- Guides and locates a 9 kg battery that is slid by hand into the back of an indoor carrier; 200 a year.
- Datum: the middle of the battery's footprint, on top of the chassis floor; y points to the rear.
- The battery is 270 wide (x) and 170 long (y). It enters from the rear and must stop with its front face at y = -85, within 1 mm sideways, to meet a socket. Foam on the door holds it forward.
- It slides on a 3 mm mat glued to this piece. The mat's top must be level with the door's sill, 4.5 mm above the floor.
- Four M4 threads in the floor, at (±60, ±55).
- A bridge over the battery has legs with inner faces at x = ±138.5, from y = -70 to 78.
- A chassis wall stands at y = -88.5. The rear cover's inner face is at y = 101.5; its opening is 272 wide and may sit slightly off centre.

The battery needs a floor, two sides and a front stop, which one folded sheet provides. DC01 of 1.5 mm, laser-cut and zinc plated, puts the mat level with the sill and resists scraping by a 9 kg pack.

The side lips stand 272 mm apart inside, which gives 1 mm of play on each side, and 25 mm high. Their outer faces stay 1 mm clear of the bridge's legs. The front lip's inner face is the stop at y = -85. It ends short of the side lips, so the folds don't collide.

The rear opening is no wider than the cradle, so with the cover a little off centre the pack would butt on plain lip ends. The last 17.5 mm of each side lip therefore flares out by 15 degrees and opens the mouth by 4.7 mm a side. The flare starts behind the bridge's legs. It is cut free of the floor below a height of 6 mm, so that it can be bent after the lip.

CAD program (OpenSCAD, mm):

```openscad
// Battery cradle. The battery slides in from behind, between the flared side lips and up to the front lip.

$fn = 96;
eps = 0.01;

SIDES = [1, -1];
clear_m4 = 4.5;  // clearance hole, ISO 273 medium

skin = 1.5;
battery = [270, 170, 115];
battery_y = 227;
cradle_h = 25;
cradle_end = 327;
battery_play = 1;
lip_end = 308;
lip_flare = 15;
cradle_screws = corners(60, 55);  // from the middle of the battery

x = (battery[0] + skin) / 2 + battery_play;
half = battery[1] / 2;
z = skin / 2;
front = 2 * skin - half;
knee = lip_end - battery_y;
end = cradle_end - battery_y;
fold = knee - 3 * skin;

// The four corners of a pattern, a and b from its middle.
function corners(a, b) = [for (i = SIDES, j = SIDES) [i * a, j * b]];

function way(a, b) = (b - a) / norm(b - a);
function left(w) = [-w.y, w.x];
function turned(v, a) = [v.x * cos(a) - v.y * sin(a), v.x * sin(a) + v.y * cos(a)];

// The arc around corner p from way a to way b, off to the left of a middle line of radius r.
function bend(p, a, b, r, off) =
    let (
        angle = atan2(cross(a, b), a * b),
        reach = r * tan(abs(angle) / 2),
        to_centre = sign(angle) * r,
        centre = p - a * reach + left(a) * to_centre,
        steps = ceil($fn * abs(angle) / 360)
    )
    [for (i = [0:steps]) centre + turned(left(a), angle * i / steps) * (off - to_centre)];

// One face of the sheet, off to the left of its middle line.
function face(points, r, off) =
    let (
        last = len(points) - 1,
        ways = [for (i = [0:last - 1]) way(points[i], points[i + 1])]
    )
    concat(
        [points[0] + left(ways[0]) * off],
        [for (i = [1:last - 1]) each bend(points[i], ways[i - 1], ways[i], r, off)],
        [points[last] + left(ways[last - 1]) * off]
    );

// The section of a sheet t thick along a middle line, bent to the inside radius r at each corner.
module band(points, t, r) {
    one = face(points, r + t / 2, t / 2);
    other = face(points, r + t / 2, -t / 2);
    polygon(concat(one, [for (i = [len(other) - 1:-1:0]) other[i]]));
}

// Round holes through the floor.
module holes(points, d)
    for (p = points)
        translate([p.x, p.y, -eps])
            cylinder(d = d, h = skin + 2 * eps);

difference() {
    union() {
        // floor and side walls
        translate([0, fold, 0])
            rotate([90, 0, 0])
                linear_extrude(fold - front)
                    band([[-x, cradle_h], [-x, z], [x, z], [x, cradle_h]], skin, skin);

        // floor and front lip
        rotate([90, 0, 90])
            linear_extrude(2 * (x - 3 * skin), center = true)
                band([[end, z], [-half - z, z], [-half - z, cradle_h]], skin, skin);

        // flared side lips, rooted in the side walls
        for (s = SIDES)
            translate([0, 0, 4 * skin])
                linear_extrude(cradle_h - 4 * skin)
                    band([
                        [s * x, fold - skin],
                        [s * x, knee],
                        [s * (x + (end - knee - skin) * tan(lip_flare)), end - skin]
                    ], skin, skin);
    }
    holes(cradle_screws, clear_m4);
}
```
